A spindle's control has to know the shaft's speed and angle, and stop it in one fixed position for the tool changer. A magnetic head reads a toothed wheel on the shaft's rear end. Positions count rearward from the rear bearing's end face.

- Shaft: ground to 50.004 mm up to 15 mm, relief to 19 mm, then thread M50x1.5 for a locknut, which clamps the bearing through the wheel.
- The bearing's inner ring is 59.6 mm across; only this ring may be touched.
- The head reads teeth of module 0.5 from 12 to 16 mm, and one index mark per turn from 16 to 20 mm. Its hollow face lies at a radius of 32.7 mm and needs a gap of 0.2 mm.
- 300 a year, for speeds up to 14,000 rpm.

The head's face and gap set the wheel's outside at 65 mm, and module 0.5 then gives 65/0.5 − 2 = 128 teeth. The head needs a magnetic material; C45 serves, and can be turned and hobbed.

The wheel is also a spacer between bearing and locknut, so both end faces are ground. It is 20 mm long, which carries the nut past the thread relief. A hub 57 mm across presses only on the bearing's inner ring. It also lies 2.9 mm below the tooth roots, so the hob runs out freely.

The 50.05 mm bore slides on the seat. Its play can shift the wheel by 0.023 mm at most, little against the 0.2 mm gap.

Teeth are hobbed over 8 mm. On the rear 4 mm all but one are then milled away, and the long one left is the index, in line with its own tooth. Radii of 3 mm at its foot admit a 6 mm cutter.

The model, in CadQuery:

```python
"""Encoder wheel. One long tooth is the index for the tool changer. 20 degree teeth, drawn with straight flanks.
Z counts rearward, and the rear bearing's end face lies at Z = 532."""

from math import pi, radians, tan
import cadquery as cq

SLIDE = 0.025
WHEEL_Z = 532
TEETH_Z = 544
NUT_Z = 552
MODULE = 0.5
TEETH = 128
WHEEL_HUB_R, INDEX_W, INDEX_L, INDEX_ROOT = 28.5, 1.5, 4, 3
TIP_R = MODULE * (TEETH + 2) / 2
WHEEL = [
    (WHEEL_HUB_R, WHEEL_Z),
    (WHEEL_HUB_R, TEETH_Z),
    (TIP_R, TEETH_Z),
    (TIP_R, NUT_Z),
    (25 + SLIDE, NUT_Z),
    (25 + SLIDE, WHEEL_Z),
]

wheel = (
    cq.Workplane("XZ")
    .polyline(WHEEL)
    .close()
    .revolve(360, (0, 0, 0), (0, 1, 0))
    .faces("<Z or >Z")
    .edges(cq.selectors.RadiusNthSelector(0))
    .chamfer(0.4)
    .faces("<Z")
    .edges(cq.selectors.RadiusNthSelector(-1))
    .chamfer(0.3)
)

pitch_r = MODULE * TEETH / 2
gap = [(pitch_r + h * MODULE, MODULE * (pi / 4 + h * tan(radians(20)))) for h in (-1.25, 1.2)]
cutter = (
    cq.Workplane("XY")
    .polyline(gap[::-1] + [(r, -w) for r, w in gap])
    .close()
    .extrude(NUT_Z - TEETH_Z)
    .val()
)
gaps = (
    cq.Workplane("XY", origin=(0, 0, TEETH_Z))
    .polarArray(0, 180 / TEETH, 360, TEETH)
    .eachpoint(lambda loc: cutter.moved(loc))
)

index = cq.Workplane("XY", origin=(0, 0, NUT_Z - INDEX_L)).box(
    2 * TIP_R, INDEX_W, INDEX_L, centered=(False, True, False)
)
track = (
    cq.Workplane("XY", origin=(0, 0, NUT_Z - INDEX_L))
    .circle(TIP_R + 2)
    .circle(WHEEL_HUB_R)
    .extrude(INDEX_L)
    .cut(index)
    .edges("|Z")
    .edges("<X")
    .fillet(INDEX_ROOT)
)

result = wheel.cut(gaps).cut(track)
```
